Design the moving part of a strap-mounted hand switch: pulled down it latches and holds a cable; pinched, it springs up 12 mm. Latched position; x from the centreline, y toward the cable, z from the underside.

- Floor z = 2. A housing with its roof at z = 8 covers y < 3.2; beyond, free to z = 15.
- Side walls x = ±15.7, rails ±15.65 from y = 3.3. Catch faces at y = −13.75, outside x = ±15.7. Above them the walls slope out from y = −11.8 to x = ±17.8 at y = −8.8, and stay there to y = −1.5: room for the latch to relax when it is up. Space ends at y = −24.8.
- Central guide x = ±4.95; a 5 mm spring pushes up at y = −10.
- Stop wall at y = 27.1, 25 mm wide.
- Wire 1.2 mm at z = 5, its nipple 3 × 4 mm, pulled at y = 13 after 3 mm of lost motion.
- Latch holds 15 N for a shift at 50 °C.
- Gloved fingers pinch at y = −14 to −24, under 8 N a side.
- 4,000 a year.

Latch and spring are best one piece, so it is moulded in acetal, which flexes repeatedly and slides dry. Two prongs, 1.9 mm thick and 5.6 mm high, run 28 mm down from the head. Each has a barb reaching x = 17.3 mm, so 1.6 mm of movement frees it. Pressed at mid-button, that strains the root about 1.3% and takes some 5 to 6 N.

The barbs are square to the pull, so their faces cannot cam them inward. But the 15 N bears 2 mm outside the middle of the prongs, and bends each inward by up to 0.3 mm, or some 0.6 mm after a shift at 50 °C. Of the 1.6 mm that leaves 1 mm, and one alone still holds, by about 0.6 mm. The outside of each barb is a 7 mm button.

The head is 30.8 mm wide and meets the stop wall after 12 mm. Ears 5 mm longer pass beside that wall and keep the head straight between the rails. A forked stem runs in the central guide and seats the spring between its legs.

Underneath, an 8 mm pocket holds the 4 mm nipple with its lost motion, and two more core out the head. A ridge on top gives the thumb a hold.

The model, in CadQuery:

```python
"""Switch slider."""

import cadquery as cq

DRAFT = 1
LOST_MOTION = 3
SWITCH_MOUTH = 3.2
SWITCH_PLATE = 2
SWITCH_ROOM = 8
PRONG_X = 15.5
PRONG_THICK = 1.9
BARB_Y = -13.8
PRONG_TIP = -24
BARB_X = 17.3
BUTTON_LONG = 7
OVERTRAVEL = 0.7
SHUT_DRAFT = 3
NIPPLE_SIZE = (3, 4)
SLIDER_HEAD, SLIDER_HIGH, SLIDER_PLAY, STEM_HALF, STEM_END, STEM_SEAT = (SWITCH_MOUTH + OVERTRAVEL, 15), 12, 0.2, 4.8, -16, -10
SLIDER_EAR = (2, 5)
SWITCH_WIRE_Z = (SWITCH_PLATE + SWITCH_ROOM) / 2


def level(z):
    return cq.Workplane("XY", origin=(0, 0, z))


SLIDER_LOW, SLIDER_TALL = SWITCH_PLATE + SLIDER_PLAY, SWITCH_ROOM - SWITCH_PLATE - 2 * SLIDER_PLAY
SWITCH_NIPPLE_Y = SLIDER_HEAD[1] - 2


def slider_room():
    """The pockets in the slider's underside: the nipple's seat with its lost motion and the wire's slot, and two that core out the head."""
    y0, y1 = SLIDER_HEAD
    seat_long = NIPPLE_SIZE[1] + LOST_MOTION + 1
    pockets = (
        level(SLIDER_LOW)
        .pushPoints([(side * 8.5, (y0 + y1) / 2) for side in (1, -1)])
        .rect(9.6, y1 - y0 - 4)
        .moveTo(0, SWITCH_NIPPLE_Y - seat_long / 2)
        .rect(NIPPLE_SIZE[0] + 0.5, seat_long)
        .extrude(SLIDER_HIGH - 2 - SLIDER_LOW, taper=DRAFT)
    )
    wire_slot = (
        level(SLIDER_LOW)
        .moveTo(0, y1 - 1)
        .rect(1.7, 4)
        .extrude(SWITCH_WIRE_Z + 1 - SLIDER_LOW, taper=DRAFT)
    )
    return pockets.union(wire_slot)


def slider_head():
    y0, y1 = SLIDER_HEAD
    outline = cq.Sketch().rect(2 * PRONG_X - 0.2, y1 - y0).vertices().fillet(1.8)
    return (
        level(SLIDER_LOW)
        .center(0, (y0 + y1) / 2)
        .placeSketch(outline)
        .extrude(SLIDER_HIGH - SLIDER_LOW, taper=SHUT_DRAFT)
        .faces(">Z")
        .edges()
        .fillet(1)
    )


def make_switch_slider():
    (y0, y1), inner = SLIDER_HEAD, PRONG_X - PRONG_THICK

    # the prongs with their buttons and ears, and the stem: a fork round the spring
    prong = (
        level(SLIDER_LOW)
        .polyline([
            (inner, y1 + SLIDER_EAR[1]), (inner, PRONG_TIP), (PRONG_X - 0.3, PRONG_TIP), (BARB_X, BARB_Y - BUTTON_LONG),
            (BARB_X, BARB_Y), (PRONG_X, BARB_Y), (PRONG_X, y1 + SLIDER_EAR[1]),
        ])
        .close()
        .extrude(SLIDER_TALL, taper=0.6)
    )
    stem_side = [
        (2.7, STEM_SEAT), (2.7, STEM_END), (STEM_HALF, STEM_END),
        (STEM_HALF, y0 + 1), (2.7, y0 + 1), (2.7, STEM_SEAT + 2),
    ]
    stem = (
        level(SLIDER_LOW)
        .polyline(stem_side + [(-x, y) for x, y in reversed(stem_side)])
        .close()
        .extrude(SLIDER_TALL, taper=0.6)
    )

    # thumb ridge
    ridge = level(SLIDER_HIGH).center(0, y1 - 2.9).slot2D(22, 2.2).extrude(1.5, taper=10)

    return (
        slider_head()
        .union(prong)
        .union(prong.mirror("YZ"))
        .union(stem)
        .union(ridge)
        .cut(slider_room())
    )


result = make_switch_slider()
```
